One of two uprights in a robot's chest; each carries a shoulder drive. Datum: centre of the pelvis plate's top; x outward, z up, y rearward on the left and forward on the right.

- Pelvis plate: 5.5 holes at x = 108, y = ±25, screwed from below.
- Shoulder beam, underside z = 333: 5.5 holes at x = 137, y = ±32, screwed from above.
- Shoulder housing against x = 120, axis y = 0, z = 272: pilot 38, four M5 on a 52 circle.
- Gear motor, same face: pilot 14; M4 at y = -12 and 26, z = ±14 from its axis. For the gears, that lies exactly 60 from the shoulder's, 25 degrees toward -y from straight down.
- Round the shoulder axis: M5 × 0.5 sensors at radius 40, ±45 degrees from the top; M6 stops at ±64; encoder board, M3, 106 apart.
- Covers: M4 at x = 90, y = ±22, z = 64 and 103. They leave x < 102 at the waist, z = 80 to 94.
- 80 N push at the shoulder, any direction. 40 a year.

The housing wants a face at x = 120, but the waist allows only 102. So the plate rises at 90, leans out at 25 degrees above the waist, and stands upright again at 120. With a foot and a lip turned outward, that makes four bends in one piece of 4 mm 5052, an alloy that folds well.

Pushed sideways, the pair works as a portal: 40 N × 333/2 gives 6.7 N m at each end. The foot, weakened by its two nut holes, then sees under 40 MPa.

It is 80 wide at the waist and 120 at the shoulder, where the drive's holes need room. A laser-cut hole is too coarse for a pilot, so the 38 and 14 seats are bored, in one set-up, which fixes the gears' 60 mm. Holes for clinch nuts in foot and lip let the screws come from below and above. Sensors and covers screw into threads in the sheet.

The model, in OpenSCAD:

```openscad
// Torso side. Here z counts from the floor: the datum, the centre of the pelvis plate's top, lies at z = 1048.

$fn = 96;
eps = 0.01;

SHOULDER_Z = 1320;
FREE = [[2, 2.4], [3, 3.4], [4, 4.5], [5, 5.5], [6, 6.6], [8, 9]];  // clearance holes
CLINCH_NUT = [8.7, 2, 6.4, 0.9];  // M5: body, its height, shank, its length
PLATE_Z = 128;
PLATE_T = 3;
TUBE = 25;
UPRIGHT_L = 169;
FRAME_Z = PLATE_Z + PLATE_T;
RAIL_TOP = FRAME_Z + TUBE;
FRAME_TOP = RAIL_TOP + UPRIGHT_L + TUBE;
POST_L = 684;
POST_Z = FRAME_TOP;
PLUG_HEAD = 6;
PELVIS_Z = POST_Z + POST_L + PLUG_HEAD;
SLAB_T = 8;
TORSO_Z = PELVIS_Z + SLAB_T;
BEAM_Z = 1381;
SIDE_T = 4;
SIDE_LOW_X = 90;
SIDE_X = 120;
SIDE_KINK_Z = 1166;
SIDE_KINK = 25;
SIDE_FOOT = 118;
SIDE_LIP = 146;
SIDE_LOW_W = 80;
SIDE_W = 120;
FOOT_SCREWS = [108, 25];
LIP_SCREWS = [137, 32];
FLANK_Y = 22;
WAIST_SCREW_Z = 1112;
CHEST_SCREW_Z = 1151;
BEAM_D = 96;
MODULE = 1.5;
PINION_TEETH = 20;
GEAR_TEETH = 60;
PINION_TURN = 25;
CENTRES = MODULE * (PINION_TEETH + GEAR_TEETH) / 2;
WORM_HOLES = [[-12, 14], [-12, -14], [26, 14], [26, -14]];
WORM_PILOT = 14;
BARREL_PILOT = 38;
BARREL_CIRCLE = 52;
LUG_W = 12;
LIFT = 90;
SENSE_R = 40;
BUFFER_D = 14;
ENCODER_SPAN = 106;
SIDES = [1, -1];

PINION_AT = [-CENTRES * sin(PINION_TURN), -CENTRES * cos(PINION_TURN)];
BUFFER_TURN = LIFT / 2 + asin((LUG_W + BUFFER_D) / 2 / SENSE_R);
BUFFERS = [for (side = SIDES) [side * SENSE_R * sin(BUFFER_TURN), SENSE_R * cos(BUFFER_TURN)]];
LIMITS = [for (side = SIDES) [side * SENSE_R * sin(LIFT / 2), SENSE_R * cos(LIFT / 2)]];

function unit(v) = v / norm(v);
function left(w) = [-w.y, w.x];
function turned(w, a) = [w.x * cos(a) - w.y * sin(a), w.x * sin(a) + w.y * cos(a)];

// One side of a folded sheet, from its first end to its last.
function sheet_side(corners, t, side) =
    let (
        n = len(corners) - 1,
        ways = [for (k = [0 : n - 1]) unit(corners[k + 1] - corners[k])]
    )
    [
        corners[0] + left(ways[0]) * side * t / 2,
        for (k = [1 : n - 1])
            let (
                u = ways[k - 1],
                v = ways[k],
                a = atan2(u.x * v.y - u.y * v.x, u * v),
                r = sign(a) * 1.5 * t,
                centre = corners[k] - u * r * tan(a / 2) + left(u) * r,
                steps = ceil($fn * abs(a) / 360)
            )
            for (i = [0 : steps])
                centre + left(turned(u, a * i / steps)) * (side * t / 2 - r),
        corners[n] + left(ways[n - 1]) * side * t / 2
    ];

// The section of a folded sheet round the corners of its middle line; the inside radius is one thickness.
module folded(corners, t) {
    a = sheet_side(corners, t, 1);
    b = sheet_side(corners, t, -1);
    polygon(concat(a, [for (i = [len(b) - 1 : -1 : 0]) b[i]]));
}

module sheet() {
    t = SIDE_T;
    low = SIDE_LOW_X - t / 2;
    high = SIDE_X - t / 2;
    foot = TORSO_Z + t / 2;
    lip = BEAM_Z - t / 2;
    knee = SIDE_KINK_Z + (high - low) / tan(SIDE_KINK);
    edge = [
        [SIDE_LOW_W / 2, TORSO_Z - 5],
        [SIDE_LOW_W / 2, knee + 4],
        [SIDE_W / 2, knee + 24],
        [SIDE_W / 2, BEAM_Z - 32],
        [BEAM_D / 2 - 4, BEAM_Z - 16],
        [BEAM_D / 2 - 4, BEAM_Z + 5]
    ];
    intersection() {
        rotate([90, 0, 0])
            linear_extrude(2 * SIDE_W, center = true)
                folded([[SIDE_FOOT, foot], [low, foot], [low, SIDE_KINK_Z],
                        [high, knee], [high, lip], [SIDE_LIP, lip]], t);
        rotate([90, 0, 90])
            linear_extrude(SIDE_LIP + 5)
                polygon(concat(edge, [for (i = [len(edge) - 1 : -1 : 0]) [-edge[i].x, edge[i].y]]));
    }
}

module shoulder_holes() {
    circle(d = BARREL_PILOT);  // bored in one set-up with the motor's seat: the two set the gears' centres
    for (a = [0 : 90 : 270])
        rotate(a) translate([BARREL_CIRCLE / 2, 0]) circle(d = lookup(5, FREE));
    translate(PINION_AT) {
        circle(d = WORM_PILOT);
        for (at = WORM_HOLES)
            translate(at) circle(d = lookup(4, FREE));
    }
    for (at = LIMITS)
        translate(at) circle(2.5);  // M5 x 0.5
    for (at = BUFFERS)
        translate(at) circle(d = lookup(6, FREE));
    for (side = SIDES)
        translate([side * ENCODER_SPAN / 2, 0]) circle(d = lookup(3, FREE));
}

module torso_side() {
    through = SIDE_T + 2 * eps;
    difference() {
        sheet();
        translate([SIDE_X - SIDE_T - eps, 0, SHOULDER_Z])
            rotate([90, 0, 90])
                linear_extrude(through) shoulder_holes();
        for (side = SIDES) {
            translate([FOOT_SCREWS[0], side * FOOT_SCREWS[1], TORSO_Z - eps])
                cylinder(d = CLINCH_NUT[2], h = through);
            translate([LIP_SCREWS[0], side * LIP_SCREWS[1], BEAM_Z - SIDE_T - eps])
                cylinder(d = CLINCH_NUT[2], h = through);
            for (z = [WAIST_SCREW_Z, CHEST_SCREW_Z])
                translate([SIDE_LOW_X - SIDE_T - eps, side * FLANK_Y, z])
                    rotate([0, 90, 0]) cylinder(d = 4, h = through);  // M4
        }
    }
}

torso_side();
```
